A drone's lift motor hangs under a carbon tube, 25 mm outside, give or take 0.1 mm, with 1 mm walls. Two of these parts, 54 mm apart along the tube, hold the motor's plate to it. The tube must not be drilled here, and the motor must be set upright by turning it on the tube before it is fixed.

From the tube's axis:

- The plate's top face is 18.5 mm below. The plate is 2 mm thick and 44 mm wide, with 3.4 mm holes 17.5 mm each side of the axis, open from beneath.
- A flat lid, 44 mm wide, rests 15.5 mm above and needs an unbroken face to sit on.

Each part carries half the 39 N thrust, so 20 N upward. The motor's 1.5 N m reaction adds 1.5 / 0.054 = 28 N across the tube. Expect vibration and rain. There are four motors to an aircraft: 400 parts a year.

The loads are small; the grip on a thin tube matters more. A slit collar spreads its pressure round the tube, and it can be turned until the screws are tightened.

I mill it from 6061-T6, 7 mm thick, and anodise it. The profile is cut from one side and the screw holes from below.

- The bore is 25.05 mm. The ring round it is about 1.8 mm thick, so it can close on the tube. A tube of 25.1 mm doesn't slide in by itself: wedge the slit about 0.2 mm wider while the collar goes on.
- A frame 42 x 34 mm stands round the ring and gives flat faces to plate and lid. The openings between them save weight.
- A 2 mm slit cuts one side. Two M3 x 30 screws come up through the plate, and the one on that side also draws the slit shut. No separate clamping screw is needed.
- Tighten the screws to 0.4 N m, with medium threadlocker against vibration. The one at the slit then pulls with about 0.4 / (0.2 x 0.003) = 670 N, and puts at most 670 / (7 x 1) = 96 MPa round the tube's wall. An M3's usual 1 N m would put 240 MPa there, and could crush it. At a friction of 0.15, the collar resists turning with up to 0.15 x 6.28 x 670 x 0.0125 = 8 N m.
- Each thread starts 1 mm above the axis, so 8.5 mm of screw engages.
- The holes stop 3 mm below the top, which leaves the lid's face whole.

The model, in build123d:

```python
"""Tube clamp."""

from functools import cache
from build123d import *

CUT = Mode.SUBTRACT
CLAMP_THICK = 7
CLAMP_WIDTH = 42
CLAMP_UP = 15.5
CLAMP_DOWN = 18.5
CLAMP_SLIT = 2
CLAMP_SCREW_X = 17.5
CLAMP_BORE, CLAMP_THREAD, CLAMP_RING, CLAMP_RAIL, CLAMP_WINDOW_R, CLAMP_EDGE = 25.05, 11, 28.6, 2, 1.1, 2


def block(x0, x1, y0, y1, z0, z1):
    return Solid.make_box(x1 - x0, y1 - y0, z1 - z0, Plane((x0, y0, z0)))


def rod(a, b, d):
    a, b = Vector(a), Vector(b)
    return Solid.make_cylinder(d / 2, (b - a).length, Plane(a, z_dir=b - a))


def bar_y(x, z, y0, y1, d):
    return rod((x, y0, z), (x, y1, z), d)


def clamp_windows():
    """The openings between a clamp's ring and its frame, one for each corner; the lower two meet under the ring."""
    inset, middle = 2 * CLAMP_WINDOW_R, (CLAMP_UP - CLAMP_DOWN) / 2
    with BuildSketch() as corners:
        with Locations((0, middle)):
            Rectangle(CLAMP_RING - inset, CLAMP_UP + CLAMP_DOWN - 2 * CLAMP_RAIL - inset)
        Circle((CLAMP_RING + inset) / 2, mode=CUT)
    return [Face(face.outer_wire().offset_2d(CLAMP_WINDOW_R)) for face in corners.faces()]


@cache
def make_tube_clamp():
    """A slit collar, its bore along z and its top toward +y. Both screws come up through the motor plate; one draws the slit shut."""
    with BuildPart() as clamp:
        with BuildSketch():
            with Locations((0, (CLAMP_UP - CLAMP_DOWN) / 2)):
                Rectangle(CLAMP_WIDTH, CLAMP_UP + CLAMP_DOWN)
            Circle(CLAMP_BORE / 2, mode=CUT)
            add(clamp_windows(), mode=CUT)
        extrude(amount=CLAMP_THICK / 2, both=True)
        fillet([edge for edge in clamp.edges().filter_by(Axis.Y) if abs(edge.center().X) > CLAMP_SCREW_X], CLAMP_EDGE)
        add(block(0, CLAMP_WIDTH, -CLAMP_SLIT / 2, CLAMP_SLIT / 2, -CLAMP_THICK, CLAMP_THICK), mode=CUT)
        for x in (-CLAMP_SCREW_X, CLAMP_SCREW_X):
            add([bar_y(x, 0, -30, CLAMP_SLIT / 2, 3.4), bar_y(x, 0, 0, CLAMP_THREAD, 3), bar_y(x, 0, 0, CLAMP_THREAD + 1.5, 2.5)], mode=CUT)
    return clamp.part


result = make_tube_clamp()
```
